One air fitting on a small cylinder sits too low to reach past a cover, and this piece raises it. From the port face upward, the cover's edge is at 15 mm, and the underside of the fitting's release ring must end up above it; that ring is 10.5 mm above the underside of the fitting's own hexagon.

Below, the port is No. 10-32 UNF with 6 mm of thread, in a band 10 mm wide. Above, the fitting has a 4 mm stud of the same thread. Each joint has a sealing washer 7.2 mm across that tightens to 0.5 mm thick. Fitters use an 8 mm spanner and up to 1.2 N m. It passes 118 cm³/s of oil-free air at up to 1.0 MPa. Yearly number: 3,000.

With two washers and the fitting's own 10.5 mm, a 7 mm hexagon puts the ring's underside at 18.5 mm, which clears the cover by 3.5 mm. I turn it from 8 mm hexagon bar in brass C360, so the spanner flats come with the stock. Across the corners it is 9.2 mm at most, inside the 10 mm band.

The stud is 5.3 mm long and reaches 4.8 mm into the port. Its weakest place is the 3.8 mm relief under the hexagon, so the air way is only 1.5 mm, which leaves 9.6 mm² of brass. Tightening to 1.2 N m pulls with about 1.2 / (0.2 x 0.00483) = 1.24 kN, or 130 MPa. The air runs through at 67 m/s; the pressure lost there is still to be tested.

The upper thread is 4.7 mm deep for the 3.5 mm of stud that enters it. Its hole stops 1.1 mm above the underside of the hexagon, so it never reaches the relief.

CAD program (FreeCAD, mm):

```python
"""Port extension. No. 10-32 UNF, male to female."""

import math
import FreeCAD as App
import Part
from FreeCAD import Vector

BREAK = 0.2  # chamfer of small edges
UNF_D = 4.83
UNF_DRILL = 4.05
UNF_MOUTH = 5.2
UNF_RELIEF_D = 3.8
UNF_RELIEF = 1.2
HEXAGON_CHAMFER = 30
HEXAGON_FLATS = 8.0  # for an 8 mm spanner
EXTENSION_HEIGHT = 7.0
EXTENSION_STUD = 5.3  # goes one diameter into the port
EXTENSION_THREAD = 4.7
EXTENSION_DEPTH = 5.9
EXTENSION_WAY = 1.5  # leaves the neck its strength


def turned(points):
    """A half section through (radius, z) points."""
    corners = [Vector(r, 0, z) for r, z in points]
    return Part.Face(Part.makePolygon(corners + corners[:1]))


def unf_hole(mouth, thread, depth, tip):
    """The half section of a blind No. 10-32 UNF hole that goes down from z = mouth."""
    major, core = UNF_D / 2, UNF_DRILL / 2
    return turned([(0, mouth), (UNF_MOUTH / 2, mouth), (major, mouth + major - UNF_MOUTH / 2), (major, mouth - thread), (core, mouth - thread),
                   (core, mouth - depth), (0, mouth - depth - tip)])


def hexagon_with_stud(height, stud):
    """A chamfered hexagon on z = 0, with a No. 10-32 UNF stud below it."""
    neck, thread, face = UNF_RELIEF_D / 2, UNF_D / 2, (HEXAGON_FLATS - BREAK) / 2
    reach = HEXAGON_FLATS / math.sqrt(3) + BREAK
    drop = (reach - face) * math.tan(math.radians(HEXAGON_CHAMFER))
    corner = HEXAGON_FLATS / math.sqrt(3)
    corners = [Vector(corner * math.cos(math.radians(60 * i)), corner * math.sin(math.radians(60 * i)), 0) for i in range(6)]
    blank = Part.Face(Part.makePolygon(corners + corners[:1])).extrude(Vector(0, 0, height))
    envelope = turned([(0, 0), (face, 0), (reach, drop), (reach, height - drop), (face, height), (0, height)])
    blank = blank.common(envelope.revolve(Vector(0, 0, 0), Vector(0, 0, 1), 360))
    section = turned([(0, 0), (neck, 0), (neck, -UNF_RELIEF), (thread, -UNF_RELIEF), (thread, thread - neck - stud), (neck, -stud), (0, -stud)])
    return blank.fuse(section.revolve(Vector(0, 0, 0), Vector(0, 0, 1), 360)).removeSplitter()


extension = hexagon_with_stud(EXTENSION_HEIGHT, EXTENSION_STUD)
hole = unf_hole(EXTENSION_HEIGHT, EXTENSION_THREAD, EXTENSION_DEPTH, 0)
extension = extension.cut(hole.revolve(Vector(0, 0, 0), Vector(0, 0, 1), 360))
extension = extension.cut(Part.makeCylinder(EXTENSION_WAY / 2, EXTENSION_STUD + EXTENSION_HEIGHT, Vector(0, 0, -EXTENSION_STUD)))

result = extension.removeSplitter()
Part.show(result)
```
